Folding propeller blades swing on the posts of a hub. This part closes the posts at the top and keeps the blades on.

- Three posts in a line, 6.2 mm apart, each 3.6 mm across with an M2 thread from its top. All tops are level.
- A blade turns on each outer post. Its round root is 8.4 mm across. A bowed spring washer, 7.5 mm across, lies on the root and must be pressed down level with the post's top.
- At 8,000 rpm each blade pulls outward with about 220 N, the two in opposite directions. The posts stand 3.5 mm high and are held at their lower ends by the hub.
- The blades swing more than 90° either way, and nothing may snag them.
- 1,600 a year, including outdoor use in rain.

Left free at the top, each outer post would take its blade's pull as a cantilever. A flat bar across all three ties the tops together, so the two pulls partly cancel in the bar.

It is a slot-shaped plate of 6061, 21 × 8.6 mm and 1.5 mm thick. That just covers the 8.4 mm blade roots and the washers, and leaves no corners to snag. If the bar takes half of each pull, 110 N goes through 8.3 mm² beside an outer screw hole, which is 13 MPa. Even the whole pull would give only 27.

Three M2 holes are countersunk, so the screws seat in the plate and draw it down on the posts, which sets the spring washers' height. The outline is laser-cut, then the holes are drilled and countersunk in a jig. Tumbling takes off the burrs, and anodising stands the rain.

The model, in build123d:

```python
"""Hub strap."""

from build123d import *

CLEAR = {1.6: 1.8, 2: 2.2, 2.5: 2.7, 3: 3.2}  # ISO 273, fine, but medium for M1.6
SUNK_HEAD = {1.6: 3.0, 2: 4.48}  # ISO 7046 M1.6, ISO 10642 M2
PIVOT_X = 6.2
STRAP, STRAP_T = (21, 8.6), 1.5
UNDER = (Align.CENTER, Align.CENTER, Align.MAX)
CUT = Mode.SUBTRACT


def drill(places, d, depth):
    with Locations(*places):
        Cylinder(d / 2, depth, align=UNDER, mode=CUT)


def countersink(places, size, depth, tapped=False):
    d = size if tapped else CLEAR[size]
    drill(places, d, depth)
    with Locations(*places):
        Cone(d / 2, SUNK_HEAD[size] / 2, (SUNK_HEAD[size] - d) / 2, align=UNDER, mode=CUT)


def on_top(points, z):
    return [Pos(x, y, z) for x, y in points]


HUB_POSTS = [(-PIVOT_X, 0), (0, 0), (PIVOT_X, 0)]

with BuildPart() as strap:
    with BuildSketch():
        SlotOverall(*STRAP)
    extrude(amount=STRAP_T)
    countersink(on_top(HUB_POSTS, STRAP_T), 2, STRAP_T)

result = strap.part
```
